Needed: the tray on which a toy robot receives a coin, lifts it and tips it backward into its mouth. The datum is the middle of the coin's contact line, 59.5 ahead of the arms' shaft.
- Arms: inner faces 77 apart, 2.5 thick, each with a slot 8.5 × 2.7 on the contact line, level with the tray.
- Two contact plates on top, each 35 × 10, end to end with a 2 gap. Screws at 13.5 and 23.5 to each side.
- A coin stop on top: 41 wide, front edge 17 ahead, screws at 15.7 to each side, 8.5 ahead.
- All screws are 2.3 tapping screws.
- At the top the tray slopes 36°. Its rear edge should then overhang the body's front wall, whose inner face is 39 ahead of the shaft. The mouth is 55.5 wide.
- Coins up to 26 mm and 8 g; a finger may press with 3 N.
- 50,000 a year.

The contacts need an insulating floor, and plywood gives one without extra pieces. I laser-cut it from 2.5 mm sheet.

The rear edge lies 12.5 mm behind the contact line, 47 mm from the shaft. At 36° that is 47 × cos 36° = 38 mm ahead of the shaft, about 1 mm past the wall's inner face, so the coin drops inside. The front edge is 17 mm ahead, flush with the coin stop.

The middle is 41 mm wide at both edges and widens to 47 mm, well within the mouth. Necks 14 mm wide run out to the arms. Their front roots are blended with 9 mm, the rear ones with 2.7 mm, and the outer corners have 4.5 mm.

Each neck ends in a tab, 8.3 mm long and 2.3 mm out, with a 1.8 mm slit for a screw from outside the arm. The six holes for contacts and stop are 1.8 mm, so the screws cut their own thread.

The part in CadQuery (millimetres):

```python
"""Tray."""

import math
import cadquery as cq

T = 2.5  # basswood plywood, as sold for model kits
PLAY = 0.2
TAB_OUT = T - PLAY  # short of flush, so that the screw bears on the slotted panel
TAB_R = 0.5
SHORT_SLOT = 8.5
SLIT_IN = 5  # past the tab's shoulder
PILOT = 1.8  # slits and holes that a screw cuts into
TRAY_SPAN = 77
TRAY_NECK = 14
TRAY_FRONT = 17
TRAY_REAR = 12.5
LIP_W = 41
LIP_R = 4.5
LIP_FLARE = 3
FRONT_BLEND = 9
REAR_BLEND = 2.7
GUIDE_SCREW = (15.7, -8.5)
CONTACT_L = 35
CONTACT_GAP = 2
CONTACT_PITCH = 5  # of its holes
CONTACT_X = (CONTACT_L + CONTACT_GAP) / 2


def tab(body, at, angle, slot, slit=SLIT_IN, out=TAB_OUT):
    """A tab on an edge, pointing along angle, for a slot of that length."""

    def place(shape):
        return shape.rotate((0, 0, 0), (0, 0, 1), angle).translate((*at, 0))

    tongue = cq.Workplane().rect(2 * out, slot - PLAY).extrude(T).edges("|Z").fillet(TAB_R)
    body = body.union(place(tongue))
    if slit:
        length = slit + out + PLAY
        gap = cq.Workplane().center(length / 2 - slit, 0).rect(length, PILOT).extrude(T)
        body = body.cut(place(gap))
    return body


def holes(body, places, d):
    return body.cut(cq.Workplane().pushPoints(places).circle(d / 2).extrude(T))


def pair(x, y):
    return [(-x, y), (x, y)]


def contact_screws():
    return [(s * CONTACT_X + k * CONTACT_PITCH, 0) for s in (-1, 1) for k in (-1, 1)]


lip, root, end, neck = LIP_W / 2, LIP_W / 2 + LIP_FLARE, TRAY_SPAN / 2, TRAY_NECK / 2
half = [(lip, -TRAY_FRONT), (root, -neck), (end, -neck), (end, neck), (root, neck), (lip, TRAY_REAR)]
tray = cq.Workplane().polyline(half + [(-x, y) for x, y in reversed(half)]).close().extrude(T)
for corner, radius in ((half[0], LIP_R), (half[1], FRONT_BLEND), (half[4], REAR_BLEND), (half[5], LIP_R)):
    tray = (
        tray.edges("|Z")
        .filter(lambda e: math.dist((abs(e.Center().x), e.Center().y), corner) < PLAY)
        .fillet(radius)
    )
tray = tab(tray, (-end, 0), 180, SHORT_SLOT)
tray = tab(tray, (end, 0), 0, SHORT_SLOT)
tray = holes(tray, contact_screws() + pair(*GUIDE_SCREW), PILOT)

result = tray
```
